Please design the small panel that holds the hand-charging socket and the power button at a rear corner of our transport robot. It stands on the 4 mm steel chassis plate, which is welded and coated as one unit, and faces outward at 45°.

The socket's axis must be 36 mm above the plate's top, because there the charger's plug passes between two covers. The socket has an M20 thread, a 28 mm flange in front and a nut 24 mm across flats behind. The button has an M16 thread, a 19 mm flange and a nut 19 mm across flats. It sits beside the socket, at a place you choose. Both must come out singly with a spanner.

Someone pushing the plug in may lean on it with 100 N. Indoor use, 400 a year.

The panel joins a welded steel chassis, so I cut it from the same 4 mm S235 by laser. It is flat and needs no bend. A tab 20 mm wide drops into a slot in the plate and sets place and angle before welding. If the tab alone took the plug's push, it would see 100 × 36 / (20 × 4² / 6) = 68 MPa, well below the steel's 235.

The socket gets a 20.3 mm hole and the button one of 16.3 mm, 25 mm to the side and 6 mm higher. That puts them 25.7 mm apart. The corners of the two nuts reach 13.9 and 11.0 mm, so either nut turns freely past the other, with 0.9 mm to spare.

The outline follows from this: 56.5 mm wide and 55 mm high above the plate, with the two upper corners rounded to 6 mm.

The part in CadQuery (millimetres):

```python
"""Service panel.

x runs along the panel, y up and z outward. The origin is on the socket's axis, in the outer face, so the plate's top lies at y = -36.
CASTER_H, PLATE_Z and SERVICE_Z are heights above the floor.
"""

import cadquery as cq

PLATE = 4
CASTER_H = 150
PLATE_Z = CASTER_H + PLATE  # top of the main plate
TAB_L = 20
TAB_SHORT = 0.5
SERVICE_Z = 190
BUTTON_AT = (25, 6)
PANEL_THREAD = 16
CHARGE_THREAD = 20

low = PLATE_Z - SERVICE_Z
tab = (
    cq.Workplane("XY")
    .center(0, low)
    .rect(TAB_L, 2 * (PLATE - TAB_SHORT))
    .extrude(-PLATE)
)
panel = (
    cq.Workplane("XY")
    .polyline([(-19, low), (37.5, low), (37.5, 19), (-19, 19)])
    .close()
    .extrude(-PLATE)
    .edges("|Z and >Y")
    .fillet(6)
    .union(tab)
    .faces(">Z")
    .workplane(origin=(0, 0, 0))
    .pushPoints([(0, 0)])
    .hole(CHARGE_THREAD + 0.3)
    .pushPoints([BUTTON_AT])
    .hole(PANEL_THREAD + 0.3)
)

result = panel
```
